This cover keeps rain off the front deck of a patrol robot, under its sensor mast. Datum: deck top, hull centre; x forward.

- Deck edge: x = 341, y = ±190, front corners cut by 62 mm. The battery lid ends at x = 110.
- Four pillars, 79 mm high, at x = 133 and 245, y = ±84, take M8 screws from the mast's foot. The foot covers x = 119 to 266, y = ±113.
- With the mast lifted, a hand must reach a connector at x = 212, y = 0.
- Five ultrasonic sensors look out 38 mm up: three forward from x = 285, y = 0 and ±70; two at 45° from x = 271, y = ±120.
- Each side has a lifting handle (250 N) at x = 187, with M4 screws 80 mm apart, 14 mm up. A 45° rail behind the cover takes the load; its face meets deck level at y = ±195.2.
- 200 a year.

At 200 a year a folded sheet beats a moulding that needs its own tool. The cover is one piece of 2 mm 5052: a flat top with five flanges folded down at 45°, welded at the mitres and painted.

The handle rails set the 45° slope at the sides, and the other flanges follow it. The lower edges end level with the deck and 8 mm outside it, so water drips past.

The top lies on the pillars and is gripped by the mast's foot, so the mast's load goes down the pillars and not into the sloping flanges. Between the four 9 mm holes a 100 x 116 mm opening lets a hand through, and the foot covers it.

Each sensor looks out through an arch 42 mm wide, from 28 to 49 mm above the deck. The sheet stays closed below the arches, which keeps the lower edge stiff.

The model, in CadQuery:

```python
"""Front cover. x and y are the brief's; z counts from the floor, so the deck's top, the brief's datum, lies at DECK_Z = 366."""

import math
import cadquery as cq

THIN = 2
DECK_T = 4
CLEAR = {2: 2.4, 3: 3.4, 4: 4.5, 5: 5.5, 6: 6.6, 8: 9}  # clearance holes
HULL_Z1 = 362
DECK_Z = HULL_Z1 + DECK_T
COVER_L, COVER_W, COVER_CUT, COVER_START, COVER_Z = 349, 198, 66, 117, 447
COVER_RISE = COVER_Z - DECK_Z  # all slopes are 45 degrees
ARCH_W = 42
ARCH_Z0 = 394
ARCH_Z1 = 415
SONAR_Y = (-70, 0, 70)
HANDLE_X, HANDLE_Z, HANDLE_PITCH = 187, 380, 80
FRONT_PILLARS = [(x, s * 84) for x in (133, 245) for s in (-1, 1)]
HAND_HOLE_X, HAND_HOLE = 198, (100, 116, 20)  # under the mast's foot: long, wide and corner radius


def sin(degrees):
    return math.sin(math.radians(degrees))


def cos(degrees):
    return math.cos(math.radians(degrees))


def tan(degrees):
    return math.tan(math.radians(degrees))


def both_sides(half):
    """An outline that is symmetric about x, from its points at +y."""
    return [*half, *[(x, -y) for x, y in half[::-1]]]


def setback(angle, t):
    """From a sheet's outside corner to where its bend starts."""
    return 2 * t * tan(abs(angle) / 2)


def on_slope(z):
    """How far down a cover's flange the height z lies."""
    return (COVER_Z - z) / sin(45) - setback(45, THIN)


def flange(wide, right, left, arches):
    """A bend and the flange below it, for an edge that lies on the y axis and faces +x."""
    bend = (
        cq.Workplane("YZ")
        .center(0, THIN / 2)
        .rect(wide, THIN)
        .revolve(45, (0, -1.5 * THIN), (1, -1.5 * THIN))
    )
    slope = cq.Plane(
        origin=(THIN * sin(45), 0, THIN * cos(45) - THIN),
        xDir=(cos(45), 0, -sin(45)),
        normal=(sin(45), 0, cos(45)),
    )
    sheet = (
        cq.Workplane(slope)
        .polyline([
            (0, -wide / 2 - right * near),
            (skirt, -wide / 2 - right * far),
            (skirt, wide / 2 + left * far),
            (0, wide / 2 + left * near),
        ])
        .close()
    )
    crown, foot = on_slope(ARCH_Z1), on_slope(ARCH_Z0)
    for y in arches:
        sheet = (
            sheet.moveTo(foot, y - ARCH_W / 2)
            .lineTo(crown + ARCH_W / 2, y - ARCH_W / 2)
            .threePointArc((crown, y), (crown + ARCH_W / 2, y + ARCH_W / 2))
            .lineTo(foot, y + ARCH_W / 2)
            .close()
        )
    return bend.union(sheet.extrude(THIN))


HANDLES = [
    cq.Plane(origin=(HANDLE_X, s * (COVER_W + DECK_Z - HANDLE_Z), HANDLE_Z), xDir=(1, 0, 0), normal=(0, s, 1))
    for s in (-1, 1)
]
pillars = FRONT_PILLARS

inset, relief, gap = COVER_RISE + setback(45, THIN), 1.5, 0.05  # the mitres are welded and ground flush
length, width, cut = COVER_L - inset, COVER_W - inset, COVER_CUT - inset * (2 - math.sqrt(2))
skirt, corner = on_slope(DECK_Z), cut / cos(45)
near, far = ((THIN * sin(45) + run * cos(45)) * tan(22.5) - gap + relief for run in (0, skirt))  # how far a mitre stands beyond its bend
side = length - cut - relief - COVER_START
edges = [((length, 0), 0, 2 * (width - cut - relief), (1, 1), SONAR_Y)]
edges += [((length - cut / 2, s * (width - cut / 2)), s * 45, corner - 2 * relief, (1, 1), (0,)) for s in (-1, 1)]
edges += [((COVER_START + side / 2, s * width), s * 90, side, (s > 0, s < 0), ()) for s in (-1, 1)]

cover = (
    cq.Workplane("XY", origin=(0, 0, COVER_Z - THIN))
    .polyline(both_sides([(COVER_START, width), (length - cut, width), (length, width - cut)]))
    .close()
    .pushPoints(pillars)
    .circle(CLEAR[8] / 2)
    .extrude(THIN)
)
hand_long, hand_wide, hand_radius = HAND_HOLE
cover = cover.cut(
    cq.Workplane("XY", origin=(HAND_HOLE_X, 0, COVER_Z - THIN / 2))
    .box(hand_long, hand_wide, 2 * THIN)
    .edges("|Z")
    .fillet(hand_radius)
)

for at, heading, wide, (right, left), arches in edges:
    cover = cover.union(
        flange(wide, right, left, arches)
        .rotate((0, 0, 0), (0, 0, 1), heading)
        .translate((*at, COVER_Z - THIN))
    )

for handle in HANDLES:
    cover = cover.cut(
        cq.Workplane(handle)
        .pushPoints([(s * HANDLE_PITCH / 2, 0) for s in (-1, 1)])
        .circle(CLEAR[4] / 2)
        .extrude(2 * THIN, both=True)
    )

result = cover
```
